In a small automaton, a crank lifts and lowers a thin upright rod with a bird on top. This piece joins the two. Distances are from the crank's axis, which is level.
- Crank pin: 2 mm across, 7 mm off the axis, standing 7 mm out of the face of a 20 mm disc; it turns without end.
- Rod: 0.8 mm stainless spring steel, its axis 2 mm in front of the disc's face. Its foot must sit 2.5 mm above the pin's axis.
- The rod moves straight up and down by 14 mm, pulled as well as pushed.
- The bird may swivel by about 3 degrees at most, and a harder twist must not unhook the crank.
- Room: 16 mm above the axis, 14 below.
- Force: 0.5 N running; 11 N stalled, with the pin 7 mm beside the rod.
- Greased once; 400 a year.

To turn rotation into a straight push and pull in this little height, I use a slotted crossbar. The pin sweeps 14 + 2 = 16 mm sideways, so the slot is 18 mm long, and 2.1 wide for a close greased fit.

The bar is milled from brass, which runs well on a steel pin and takes solder. It is 3 mm thick, centred on the rod, so it runs 0.5 mm from the disc and touches it after about 3 degrees of swivel. The pin still stands out 3.5 mm behind, which keeps the bar on during a harder twist.

Above and below the slot 2.45 mm remain; a stalled 11 N, 4 mm beside the neck, gives about 15 MPa. A neck rises to 8 mm over the slot's middle, 1 mm under the room's limit at the top of the stroke. The rod is soldered in a blind 0.85 mm hole there, whose floor sets its height; its stainless steel needs a flux made for it, which is washed off afterwards.

The part in CadQuery (millimetres):

```python
"""Yoke. The origin is the slot's middle, on the rod's axis, and so rides up and down with the crank pin; y is up, z lies along the crank's axis."""

import cadquery as cq

ROD_HOLE = 0.85
LEAD_IN = 0.3
YOKE_L = 23
YOKE_H = 7
YOKE_T = 3
YOKE_R = 2
YOKE_NECK, YOKE_TOP, YOKE_SEAT = 6, 8, 2.5  # the neck's width; heights over the slot's middle of its top, and of the floor on which the rod is soldered
SLOT_L, SLOT_W = 18, 2.1


def drilled(d, depth, lead_in):
    """The room that a twist drill leaves, from y = 0 downward, with a 90 degree lead-in."""
    return (
        cq.Workplane("XY")
        .polyline([
            (0, 0),
            (0, -depth - 0.3 * d),
            (d / 2, -depth),
            (d / 2, -lead_in),
            (d / 2 + lead_in, 0),
        ])
        .close()
        .revolve(360, (0, 0, 0), (0, 1, 0))
    )


neck = cq.Workplane("XY").box(YOKE_NECK, YOKE_TOP, YOKE_T, centered=(True, False, True))

yoke = (
    cq.Workplane("XY")
    .box(YOKE_L, YOKE_H, YOKE_T)
    .union(neck)
    .edges("|Z")
    .fillet(YOKE_R)
    .cut(cq.Workplane("XY").slot2D(SLOT_L, SLOT_W).extrude(YOKE_T, both=True))
    .cut(drilled(ROD_HOLE, YOKE_TOP - YOKE_SEAT, LEAD_IN).translate((0, YOKE_TOP, 0)))
)

result = yoke
```
